- Outlet where three cables leave an oil-filled box under water. No oil may creep out along them and no water in.
- Cables: two of 9 mm and one of 6 mm. Their jackets end inside this part, and only soldered cores go on into the box.
- It stands on a 2 mm plate with a 19 mm hole, the datum. The plate's own screws have 5.7 mm heads at (±14, ±21).
- Two more M3 threads in the box lie behind holes in the plate at (±14, 0) and are free for this part.
- Oil at most 0.25 bar over the sea.
- Up to 35 mm of height is free.
- Make four a year.

Three separate cable glands wouldn't fit between the screw heads, so one well takes all three cables and is filled with resin. It is a plain ring of 6061-T6, turned from bar and then drilled. Its flat foot has no groove for a seal, so it is glued to the plate all round the hole before the resin is poured.

The cables, laid at least 1.4 mm apart so that resin gets between them, fit a circle of 19.7 mm; touching, they would take 18 mm. A 22 mm well leaves over 1 mm of resin round them. It is 26 mm long: the jackets reach 18 mm in, and the last 8 mm hold bare joints, so that oil can't follow a jacket out.

Outside it measures 44 mm. The nearest screw heads begin 22.4 mm from the centre, so more wouldn't fit. Two 3.4 mm holes run the full length for long M3 screws, with 1.3 mm of wall to the well. At 0.25 bar the oil pushes on the resin with only 0.025 × 284 = 7 N, against 1,800 mm² of bonded wall.

The model, in CadQuery:

```python
"""Pod gland. The outlet of the arm's harness; its well is filled with resin."""

import cadquery as cq

POD_PORT = 68
GLAND_L = 26
GLAND_WELL = 22
POD_PLATE_SCREWS = [(y, z) for y in (54, 82) for z in (-21, 0, 21)]
CLEAR = {2.5: 2.9, 3: 3.4, 4: 4.5, 5: 5.5, 6: 6.6, 8: 9}

POD_PLATE_HOLES = [(y - POD_PORT, z) for y, z in POD_PLATE_SCREWS]
GLAND_HOLES = [p for p in POD_PLATE_HOLES if p[1] == 0]

piece = (
    cq.Workplane("XY")
    .circle(22)
    .extrude(GLAND_L)
    .faces("<Z")
    .edges()
    .chamfer(0.5)
    .faces(">Z")
    .edges()
    .chamfer(2)
    .faces(">Z")
    .workplane()
    .hole(GLAND_WELL)
    .pushPoints(GLAND_HOLES)
    .hole(CLEAR[3])
)

result = piece
```
